- Bearing for the cross shaft on which a robot's push handle tilts: 22 degrees, by hand, a few times a day, never oiled.
- Shaft: 15.875 mm bright steel bar, plated.
- Seat: a 20 mm hole in a 2.66 mm painted steel post, one post on each side.
- Outside the post at one end, a steel lock plate welded to the shaft runs 2.4 mm from the post's face. At the other end a spacer starts at 3 mm.
- Worst load: 100 N on the extended grip, 782 mm from the shaft, held by a lock tooth at 53 mm radius. That puts about 1.5 kN on one bush.
- 8,000 a year; pushed in by hand tool.

A dry shaft that turns slowly suits acetal, which needs no oil and moulds to size.

The post is only 2.66 mm thick, too narrow to bear on directly. The bush runs 8.4 mm along the shaft, so 1.5 kN presses with 1,500 / (15.9 × 8.4) = 11 MPa. On the post's thin edge it is 1,500 / (20 × 2.66) = 28 MPa. That is acceptable for short shoves.

The bore of 16.14 mm leaves about 0.27 mm on the shaft as moulded. Pressed into the post, it closes by some 0.06 mm. That leaves 0.2 mm, room for the plating and for two posts that are not quite in line.

The flange is 2.4 mm thick and 26 mm across. It fills the gap to the lock plate, keeps steel off steel and is shut in by it, or by the spacer at the other end. The body therefore needs only a light push fit, 20.06 mm in the 20 mm hole. The hole must be plugged while the post is painted: a powder coat of 0.07 mm a side would raise the squeeze from 0.06 to 0.2 mm, and the bore would close until only some 0.05 mm was left on the shaft. The body's inner end tapers to 19 mm, so it starts easily.

The model, in build123d:

```python
"""Shaft bush."""

import math
from build123d import *

Z = Vector(0, 0, 1)
ADD = Mode.ADD


def cos(degrees):
    return math.cos(math.radians(degrees))


def tan(degrees):
    return math.tan(math.radians(degrees))


BUSH_FLANGE = 2.4


def outline(corners, inset=0, closed=True):
    """Lines and tangent arcs through corners (u, v, radius), set in by inset."""
    points, count = [Vector(c[0], c[1]) for c in corners], len(corners)
    hand = math.copysign(1, sum(points[k - 1].cross(points[k]).Z for k in range(count)))
    turns = []
    for k, p in enumerate(points):
        if not closed and k in (0, count - 1):
            turns.append([p])
            continue
        a, b = (p - points[k - 1]).normalized(), (points[(k + 1) % count] - p).normalized()
        p += Z.cross(a + b) * (hand * inset / (1 + a.dot(b)))
        r = corners[k][2] if len(corners[k]) > 2 else 0
        if r:
            r = max(r - inset * math.copysign(1, hand * a.cross(b).Z), 0.3)
            half = a.get_angle(b) / 2
            turns.append([p - a * r * tan(half), p + (b - a).normalized() * (r / cos(half) - r), p + b * r * tan(half)])
        else:
            turns.append([p])
    edges = []
    for k, turn in enumerate(turns):
        onward = turns[(k + 1) % count][0]
        if len(turn) > 1:
            edges.append(Edge.make_three_point_arc(*turn))
        if (closed or k < count - 1) and (onward - turn[-1]).length > 1e-6:
            edges.append(Edge.make_line(turn[-1], onward))
    return Wire(edges)


def turned(profile, plane=Plane.XY, mode=ADD, arc=(0, 360)):
    """A half section (r, z, radius) revolved about the plane's normal."""
    section = plane * (Rot(0, 0, arc[0]) * (Plane.XZ * Face(outline(profile))))
    revolve(section, Axis(plane.origin, plane.z_dir), arc[1] - arc[0], mode=mode)


with BuildPart() as bush:
    turned([(8.07, -6), (9.5, -6), (10.03, -3), (10.03, 0), (13, 0), (13, BUSH_FLANGE), (8.07, BUSH_FLANGE)])

result = bush.part
```
